Please design the fixed half of a 52 mm square linear stage with 31 mm of travel. A six-axis positioner has two, so 120 a year.

Datum: middle of the underside; x along the travel, z up.
- Below: M2 threads at (±22.5, ±15); 2 mm dowels, 2 mm proud, at (0, ±22.5).
- Two rails, 50 x 3.9 x 4 mm, stand at z = 5.6, backs at y = ±9, with M1.6 screws every 10 mm at y = ±10.8.
- The slide's own rails hang to z = 5.6 beyond y = ±13.6. The screws of one, at y = -15.7, are tightened from below after assembly. The slide's skirt hangs to z = 6.1 beyond y = -18.3 and to z = 5.7 beyond y = -20; on the +y side its lid passes over at z = 10.6.
- A drive block fills x = -19.6 to 20.6, y = 19.1 to 26, z = 4.8 to 10. Its threads are at (18.4, 21) and (-18, 21). It presses sideways on the slide, towards -y, with 32 N, and drives it along x with up to 3.8 N.
- A read head, 19.8 x 4.8 x 0.8 mm, lies at z = 4.7 from x = -13.5, with an M1.6 screw at x = 4.1 that earths it to this part. Its 1.2 mm lead leaves at -x, under a clamp with M1.6 screws at (-22, ±4.5); two wires go to the drive.

Weight above: up to 0.6 kg.

Nearly every height comes from the rails, so I mill the part from one 6061-T6 block and cut the rail seats and shoulders in one clamping. The middle spine stands 0.4 mm above the seats, and its edges at y = ±9 line up the rails' backs. Beside the seats the floor drops to z = 4.8, which leaves 0.8 mm under the moving rails.

The +y side keeps a wall up to z = 10, with a 42 mm bay for the drive block. The block's screws come from below, their heads sunk 1.2 mm. The M2 mounting heads sit in counterbores with 2.3 mm of metal under them.

The read head lies in a seat 4.84 mm wide, so one wall lines it up. The seat stays free of anodising to earth it. Shallow ways take the lead and the drive's wires. A 3 mm hole at (0, -15.7) lets a driver reach the slide's middle rail screws; the outer ones are reached past the ends. All five must be locked before the base is screwed down, as the piece below then bars the driver's way. Run to either end, the slide bares the mounting screws at the other.

The model, in build123d:

```python
"""Stage base."""

from collections import namedtuple
from math import radians, tan
from build123d import *

UP = (0, 0, 1)
DOWN = (0, 0, -1)


def four(x, y):
    return [(a * x, b * y) for a in (1, -1) for b in (1, -1)]


def at(points, z):
    return [(x, y, z) for x, y in points]


def span(size, middle=0):
    return middle - size / 2, middle + size / 2


Holes = namedtuple("Holes", "kind d depth points way blind lead", defaults=(DOWN, False, 0))
M16, M2 = 1.6, 2
PITCH = {M16: 0.35, M2: 0.4}
FREE = {M16: 1.8, M2: 2.2}
SINK = {M16: 3, M2: 4.2}
RUN_ON, DRILL_ANGLE, REAM_STOCK = 0.7, 140, 0.1  # the pilot goes on under a tap or reamer
DOWEL_D = 2
DOWEL_FREE = 2.02
DOWEL_DEEP = 2.2
LEAD_IN, EDGE, DRIVER_D = 0.2, 0.2, 3
VENT_W, VENT_DEEP = 1.2, 0.4  # vent grooves run from the holes of a mating face to its edge
RAIL_W = 3.9
RAIL_GAP = 0.7
RAIL_HOLE_IN = 1.8
RAIL_BACK = RAIL_GAP / 2 + RAIL_W  # from the rollers' line
RAIL_HOLE = RAIL_BACK - RAIL_HOLE_IN
LONG_RAIL, LONG_HOLES = 50, (-20, -10, 0, 10, 20)
ROOM_R = 0.8
STRIP_T = 0.5
BOARD_X = (-11, 8.8)
BOARD_W = 4.8
BOARD_SCREW = 6.6
READ_DROP, FIT_PLAY = 2.5, 0.04  # from every scale to the seat of its board; play of a board or scale between the walls that line it up
BOARD_SEAT_X, BOARD_SEAT_W = (BOARD_X[0] - ROOM_R / 2, BOARD_X[1] + ROOM_R / 2), BOARD_W + FIT_PLAY  # left bare of anodising, as the board's screw earths it
CLAMP_PITCH = 9
WAY_DEEP = 1.05
STAGE_RIM, STAGE_MOUNT = 22.5, 15
STAGE_MOUNTS, STAGE_DOWELS = four(STAGE_RIM, STAGE_MOUNT), [(0, STAGE_RIM), (0, -STAGE_RIM)]  # dowels
GRIP = 2.3
STAGE = 52
GUIDE_Y = 13.25
SEAT_Z, SEAT_Y, SPINE_Z, FLOOR_Z, LEDGE_Z, LEDGE_Y, WALL_Z, WALL_Y = 5.6, 12.7, 6, 4.8, 5.1, 20, 10, 19.1
BAY_L, BAY_RELIEF, RELIEF_Z = 42, (28, 1), 4.2
POCKET_X, POCKET_W, POCKET_Z = (-15, 12), 10, 5.1
WAY_W = 1.6
WIRE_WAY_X = -6.3
WIRE_WAY_Y = (4, 20.5)
STAGE_CLAMP_X = -22
SCALE_SEAT_Z = 7.7
STAGE_BOARD_X, STAGE_BOARD_Z = -2.5, SCALE_SEAT_Z - STRIP_T - READ_DROP
STAGE_SEAT_X = [STAGE_BOARD_X + x for x in BOARD_SEAT_X]
STAGE_LEAD_WAY = [((STAGE_BOARD_X + BOARD_X[0], 0), (-STAGE / 2, 0))]
BLOCK_SCREWS = [(18.4, 21), (-18, 21)]
BLOCK_SINK = 1.2
RECESS_R = 0.8
STAGE_CLAMP_SCREWS = [(STAGE_CLAMP_X, y * CLAMP_PITCH / 2) for y in (1, -1)]
BASE_RAIL_HOLES = [(x, y * (GUIDE_Y - RAIL_HOLE)) for x in LONG_HOLES for y in (1, -1)]
RAIL_VENTS = [((x, y), (x, y / abs(y) * SEAT_Y)) for x, y in BASE_RAIL_HOLES]
END_RELIEFS = list(zip(four(LONG_RAIL / 2, GUIDE_Y - RAIL_BACK), four(STAGE / 2, GUIDE_Y - RAIL_BACK)))  # beside the heads of the rails' end screws
BLOCK_VENTS = [((x, y), (x, STAGE / 2)) for x, y in BLOCK_SCREWS]
BASE_HOLES = [
    Holes("flat", SINK[M2], FLOOR_Z - GRIP, at(STAGE_MOUNTS, FLOOR_Z)),
    Holes("drill", FREE[M2], GRIP, at(STAGE_MOUNTS, GRIP)),
    Holes("drill", FREE[M16], FLOOR_Z, at(BLOCK_SCREWS, FLOOR_Z)),
    Holes("drill", DRIVER_D, FLOOR_Z, [(0, -GUIDE_Y - RAIL_HOLE, FLOOR_Z)]),  # the driver's way to the screws of the preloaded rail
    Holes("tap", M16, SEAT_Z, at(BASE_RAIL_HOLES, SEAT_Z), lead=LEAD_IN),
    Holes("tap", M16, STAGE_BOARD_Z, [(STAGE_BOARD_X + BOARD_SCREW, 0, STAGE_BOARD_Z)]),
    Holes("tap", M16, SPINE_Z, at(STAGE_CLAMP_SCREWS, SPINE_Z), lead=LEAD_IN),
    Holes("tap", M2, LEDGE_Z, [(x * STAGE_RIM, -STAGE_RIM, LEDGE_Z) for x in (1, -1)], lead=LEAD_IN),
    Holes("tap", M2, 4, [(x * (STAGE_RIM + 0.5), STAGE_RIM, WALL_Z) for x in (1, -1)], blind=True, lead=LEAD_IN),
    Holes("flat", SINK[M16], BLOCK_SINK, at(BLOCK_SCREWS, 0), UP),
    Holes("ream", DOWEL_FREE, DOWEL_DEEP, at(STAGE_DOWELS, 0), UP, True, LEAD_IN),
]
BASE_VENTS = (
    [((x, y), (x / STAGE_RIM * STAGE / 2, y)) for x, y in STAGE_MOUNTS]
    + [((x, y), (x, y / STAGE_RIM * STAGE / 2)) for x, y in four(STAGE_RIM, STAGE_RIM)]
    + BLOCK_VENTS
)


def pilot(row):
    """The drill that goes before a tap or reamer, or makes a plain hole."""
    return {"tap": row.d - PITCH.get(row.d, 0), "ream": DOWEL_D - REAM_STOCK}.get(row.kind, row.d)


def holes(table):
    for row in table:
        r, core = row.d / 2, pilot(row) / 2
        end = row.depth + RUN_ON * (row.blind and row.kind != "drill")
        point = core / tan(radians(DRILL_ANGLE / 2)) * row.blind
        outline = [(0, 0), (r + row.lead, 0), (r, -row.lead), (r, -row.depth)] + [(core, -row.depth), (core, -end)] * row.blind + [(0, -end - point)]
        with BuildSketch(Plane.XZ) as half:
            Polygon(*dict.fromkeys(outline), align=None)
        tool = revolve(half.sketch, Axis.Z, mode=Mode.PRIVATE)
        with Locations(*[Plane(p, z_dir=-Vector(row.way)) for p in row.points]):
            add(tool, mode=Mode.SUBTRACT)


def block(x, y, z, r=0, mode=Mode.ADD, plane=Plane.XY):
    """A block between two x, two y and two z; r rounds its upright corners."""
    with BuildSketch(plane.offset(min(z))) as outline:
        with Locations((sum(x) / 2, sum(y) / 2)):
            size = abs(x[1] - x[0]), abs(y[1] - y[0])
            RectangleRounded(*size, r) if r else Rectangle(*size)
    extrude(outline.sketch, abs(z[1] - z[0]), mode=mode)


def pocket(x, y, z, r=0, plane=Plane.XY):
    block(x, y, z, r, Mode.SUBTRACT, plane)


def grooves(lines, width, face, floor):
    with BuildSketch(Plane.XY.offset(min(face, floor))) as outline:
        for a, b in lines:
            SlotCenterPoint(((a[0] + b[0]) / 2, (a[1] + b[1]) / 2), b, width)
    extrude(outline.sketch, abs(face - floor), mode=Mode.SUBTRACT)


def rim(part, end):
    """The outer edges of the top (-1) or bottom (0) face."""
    return part.faces().filter_by(Plane.XY).sort_by(Axis.Z)[end].outer_wire().edges()


def slab(x, y, z, ends=(0, -1)):
    """A block with broken upright edges, and broken rims at those ends."""
    with BuildPart() as piece:
        block(x, y, z)
        chamfer(piece.edges().filter_by(Axis.Z), 1.5 * EDGE)
        for end in ends:
            chamfer(rim(piece, end), EDGE)
    add(piece.part)


half, shoulder = STAGE / 2, GUIDE_Y - RAIL_BACK
with BuildPart() as base:
    slab(span(STAGE), span(STAGE), (0, WALL_Z), [0])
    with BuildSketch(Plane.YZ):
        Polygon((-half, WALL_Z), (-half, LEDGE_Z), (-LEDGE_Y, LEDGE_Z), (-LEDGE_Y, FLOOR_Z), (-SEAT_Y, FLOOR_Z), (-SEAT_Y, SEAT_Z), (-shoulder, SEAT_Z), (-shoulder, SPINE_Z),
                (shoulder, SPINE_Z), (shoulder, SEAT_Z), (SEAT_Y, SEAT_Z), (SEAT_Y, FLOOR_Z), (WALL_Y, FLOOR_Z), (WALL_Y, WALL_Z), align=None)
    extrude(amount=half, both=True, mode=Mode.SUBTRACT)
    pocket(span(BAY_L), (WALL_Y, half), (FLOOR_Z, WALL_Z))
    pocket(span(BAY_RELIEF[0]), span(2 * BAY_RELIEF[1], half), (RELIEF_Z, FLOOR_Z), RECESS_R)
    grooves([((POCKET_X[0] + POCKET_W / 2, 0), (POCKET_X[1] - POCKET_W / 2, 0))], POCKET_W, SPINE_Z, POCKET_Z)
    pocket(STAGE_SEAT_X, span(BOARD_SEAT_W), (STAGE_BOARD_Z, POCKET_Z), ROOM_R)
    grooves(STAGE_LEAD_WAY, WAY_W, SPINE_Z, SPINE_Z - WAY_DEEP)
    grooves([[(WIRE_WAY_X, y) for y in WIRE_WAY_Y]], WAY_W, SPINE_Z, RELIEF_Z)
    grooves(END_RELIEFS, VENT_W, SPINE_Z, SEAT_Z)
    grooves(RAIL_VENTS, VENT_W, SEAT_Z, SEAT_Z - VENT_DEEP)
    grooves(BLOCK_VENTS, VENT_W, FLOOR_Z, FLOOR_Z - VENT_DEEP)
    grooves(BASE_VENTS, VENT_W, 0, VENT_DEEP)
    holes(BASE_HOLES)

result = base.part
```
